- Reinforces a robot's 1.5 mm steel front wall from behind, where a sensor's shelf and a visor are screwed on from outside.
- Datum: the floor and the centreline.
- Shelf: two M5 screws at 348 mm, 34 mm to each side; it carries 0.9 kg.
- Visor: two M5 screws at 441 mm, 42 mm to each side. Its leg bears on the wall down to 414 mm.
- Worst load: 200 N downwards on the visor's edge, 111 mm ahead of the wall.
- A cable passes at 380 mm, in a grommet with an 18 mm lip.
- Room: 65 mm to each side, from 316 to 560 mm high, 30 mm deep.
- Nobody can hold a nut behind it.
- 50 a year.

The visor levers on its leg's lower edge, 27 mm below its screws. They pull with 200 × 111/27 = 822 N together, or 411 N each. The thin wall alone would dish, and loose nuts could not be held.

So the threads are in the plate itself. It is 6 mm 5052, which gives an M5 screw 1.2 diameters of thread. The outline is laser-cut and the four threads are tapped in a jig.

One plate of 110 × 138 mm serves both brackets. It backs the wall where the visor's leg presses, and ties the two pairs of screws together. A 40 mm hole clears the cable's grommet with room to seat it. Clear anodising protects the plate in the humid air.

CAD program (CadQuery, mm):

```python
"""Lidar plate. Backs the front wall where shelf and visor are screwed on."""

import cadquery as cq

SKIN = 1.5  # sheet, and its inside bend radius
FRONT = 472
LIDAR_Z = 366
VISOR_TOP = 459
VISOR_W = 110
LIDAR_LEG, LIDAR_SCREW_DROP, LIDAR_PLATE_T = 45, 18, 6


def both(half, middle=0):
    return (middle + half, middle - half)


# (y, z) on the plate
LIDAR_WAY = (0, LIDAR_Z + 14)
SHELF_SCREWS = [(y, LIDAR_Z - LIDAR_SCREW_DROP) for y in both(34)]
VISOR_SCREWS = [(y, VISOR_TOP - LIDAR_SCREW_DROP) for y in both(42)]

bottom = LIDAR_Z - LIDAR_LEG

plate = (
    cq.Workplane("YZ", origin=(FRONT - SKIN, 0, 0))
    .center(0, (bottom + VISOR_TOP) / 2)
    .rect(VISOR_W, VISOR_TOP - bottom)
    .extrude(-LIDAR_PLATE_T)
    .edges("|X")
    .fillet(6)
    .faces(">X")
    .workplane(origin=(0, 0, 0))
    .pushPoints([LIDAR_WAY])
    .hole(40)
    .pushPoints(SHELF_SCREWS + VISOR_SCREWS)
    .hole(5)
)

result = plate
```
